Each arm of a six-rotor drone needs a block that holds its root inside the body. Six per aircraft make 1,200 a year.

Heights count from the arm's axis, radii from the aircraft's centre, in mm.
- The arm's root is a metal tube of 21.8 diameter. It enters level from outside and ends at radius 88.
- Below, a floor plate has its top face at -23.5, with a clearance hole for one M4 screw at radius 94.
- Above, a ring has its underside at 17, with two M3 screws at radius 101, 4.5 to either side of the arm's axis.
- At full thrust the arm brings 25 N m of upward bending and 53 N of lift.
- For assembly the block passes a notch 23 long radially and 29 wide, centred at radius 98.
- The joint with the arm is permanent and must stay free of play under vibration.

The block turns bending into a push on the ring and a pull on the plate. They are 40.5 mm apart, so 25 N m gives about 600 N at each.

I mill it from 6061-T6 as one profile, 20 mm long: a 26 mm eye on a 10 mm foot, with a 16 mm head for the two ring screws. Bore and outline come from one side in one set-up, which keeps them true to each other. The block is then turned over and faced.

The bore is 22 mm, which leaves 0.1 mm all round for epoxy, and a 0.5 mm chamfer at the outer end leads the tube in. Bonding leaves no play.

In the foot, 600 N acts about 11 mm below the eye and causes only some 10 MPa, so 10 mm of width is ample. Fillets of 4.5 mm join foot and head to the eye. The M4 thread is 10 mm deep. The block is tumbled and anodised.

CAD program (CadQuery, mm):

```python
"""Root block."""

import cadquery as cq

BREAK = 0.5  # lead-ins and broken edges
BELLY_Z = -28
STUB_BORE = 22
LEDGE_Z = 17
FRAME_Z = BELLY_Z + 2.5
FRAME_T = 2
FRAME_TOP = FRAME_Z + FRAME_T
ROOT_R, ROOT_L, ROOT_EYE, ROOT_FOOT, ROOT_HEAD, ROOT_BLEND = 88, 20, 26, 10, 16, 4.5
FOOT_SCREW_R, FOOT_THREAD, RING_SCREW_R, RING_SCREW_Y = 94, 10, 101, 4.5
SIDES = (-1, 1)


# an eye on a post from floor frame to hatch ring
block = (
    cq.Workplane("YZ", origin=(ROOT_R, 0, 0))
    .circle(ROOT_EYE / 2)
    .extrude(ROOT_L)
    .moveTo(0, FRAME_TOP / 2)
    .rect(ROOT_FOOT, -FRAME_TOP)
    .extrude(ROOT_L)
    .moveTo(0, LEDGE_Z / 2)
    .rect(ROOT_HEAD, LEDGE_Z)
    .extrude(ROOT_L)
)
block = (
    block.edges("|X")
    .filter(lambda e: FRAME_TOP + 1 < e.Center().z < LEDGE_Z - 1 and abs(e.Center().z) > 1)
    .fillet(ROOT_BLEND)
)

block = (
    block.faces(">X")
    .workplane(origin=(0, 0, 0))
    .cskHole(STUB_BORE, STUB_BORE + 2 * BREAK, 90)
)

foot_screw = (
    cq.Workplane("XY", origin=(FOOT_SCREW_R, 0, FRAME_TOP))
    .circle(4 / 2)
    .extrude(FOOT_THREAD)
    .circle(3.3 / 2)
    .extrude(-FRAME_TOP)
)
ring_screws = (
    cq.Workplane("XY")
    .pushPoints([(RING_SCREW_R, side * RING_SCREW_Y) for side in SIDES])
    .circle(3 / 2)
    .extrude(LEDGE_Z)
)

result = block.cut(foot_screw).cut(ring_screws)
```
